Design the piston that closes a wet clutch with oil at 17 bar. Stations run from the floor of its cup toward the discs.

- Steel cup: 112 mm bore, mouth at 15.5.
- Shaft: 39.94 mm, with its own O-ring at 7.2 and a 4 mm oil hole centred at 1.5.
- Disc to be pressed: lining 74 to 99 mm across, at 25.4 when open. A drum with a 100.5 mm bore starts at 26.5.
- Clutch hub: 71 mm across, ending at 24.15.
- Return spring: 54 mm outside, 31 mm long as fitted, 860 N, far seat at 41.65.

Stroke is 2.5 mm, plus 2 mm as linings wear, and the shaft's O-ring must stay covered. Force is 14.6 kN. Everything spins at 2,500 rpm, in oil up to 100 °C. Number needed: 3,000 a year.

It's turned from 6061-T6, with the sealing surfaces finished in one chucking. Aluminium grows more than the steel cup, so the piston has 0.13 mm a side; an 80 K rise takes about 0.05 of that.

A groove 3.3 wide and 2.2 mm below the cup's bore holds a 2.5 mm O-ring, squeezed 12 %. That seals without too much drag on the return.

The back rests on an outer rim only. Inside it the face stands 1.5 mm off the cup's floor, so oil from the shaft's hole spreads at once.

The spring sits in a 55.5 mm pocket, with 9 mm of metal behind it. The front ring, 74 to 99.5 mm, presses nearly the full lining and fits inside the drum. A step in its bore leaves 4.5 mm to the hub, which is the stroke and the wear. The 40 mm bore is long enough to stay over the shaft's O-ring, and has a lead-in for it.

The part in CadQuery (millimetres):

```python
"""Piston, about the z axis. The cup's floor, station 0, is at z = -86.5, and +z runs toward the discs."""

import cadquery as cq

BODY_R = 20
RING_T = 1.75
WASHER_T = 1.5
BELL_FACE = 3.5
BELL_FLOOR = -23.5
WASHERS = (BELL_FACE + 0.1, BELL_FLOOR - 0.1 - WASHER_T)
BACKING_TOP, BACKING_T = WASHERS[1] - RING_T, 8
PACK_TOP, FRICTION_T, STEEL_T, DISC_R, STEEL_BORE_R, DISC_GAP = BACKING_TOP - BACKING_T, 2.4, 1.5, 49.75, 37, 0.25
PACK_PITCH, STROKE = FRICTION_T + 2 * STEEL_T + 2 * DISC_GAP, 10 * DISC_GAP
FRICTION_AT = [PACK_TOP - DISC_GAP - FRICTION_T - k * PACK_PITCH for k in range(5)]
HUB_FLOOR = PACK_TOP - 10
HUB_END = PACK_TOP - 27.5
SPRING_ROOM_R = 27.75
RETURN_SPRING = dict(wire=5.6, outer=54, active_coils=2, free_length=50.5, fitted_length=31)
PISTON_FACE, PISTON_FLOOR, PISTON_R = FRICTION_AT[-1] - DISC_GAP, HUB_FLOOR - RETURN_SPRING["fitted_length"], 56
PISTON_PLAY = 0.13
WEAR_ROOM, PISTON_RAMP = 2, (0.6, 1.7)  # the piston follows a thin or worn pack so far past its stroke, with its bore still over the O-ring
PISTON_STEP = HUB_END - STROKE - WEAR_ROOM
CUP_MOUTH = -71
CUP_FLOOR = -86.5
FEED_AT = -85
SEAL_W = 3.3
PISTON_SEAL = -80
SLIDING_GLAND = 2.2
PISTON_OUT = [(DISC_R, PISTON_FACE, -0.5), (DISC_R, CUP_MOUTH + 2, 1), (PISTON_R - PISTON_PLAY, CUP_MOUTH + 2, -0.5), (PISTON_R - PISTON_PLAY, CUP_FLOOR, -0.8)]
PISTON_IN = [(STEEL_BORE_R, PISTON_FACE, -0.5), (STEEL_BORE_R, PISTON_STEP, 1), (SPRING_ROOM_R, PISTON_STEP, -0.5), (SPRING_ROOM_R, PISTON_FLOOR, 0.5),
             (BODY_R + PISTON_RAMP[0], PISTON_FLOOR), (BODY_R, PISTON_FLOOR - PISTON_RAMP[1]), (BODY_R, FEED_AT, -0.3), (46, FEED_AT), (47.5, CUP_FLOOR)]
PISTON_GROOVE = (PISTON_R - SLIDING_GLAND, PISTON_SEAL - SEAL_W / 2, SEAL_W)


def outline(points):
    """A sketch from corners (x, y, r): r rounds the corner, -r chamfers it."""
    corners = [p[:2] for p in points]
    sketch = cq.Sketch().polygon(corners + corners[:1])
    for x, y, r in (p for p in points if len(p) > 2):
        sketch.reset().vertices(cq.selectors.NearestToPointSelector((x, y, 0)))
        sketch = sketch.fillet(r) if r > 0 else sketch.chamfer(-r)
    return sketch.reset()


def groove(size, depth=6):
    floor, start, width = size
    return cq.Workplane("XY", origin=(0, 0, start)).circle(floor + depth).circle(floor).extrude(width)


result = (
    cq.Workplane("XZ")
    .placeSketch(outline(PISTON_OUT + PISTON_IN[::-1]))
    .revolve(360, (0, 0, 0), (0, 1, 0))
    .cut(groove(PISTON_GROOVE))
)
```
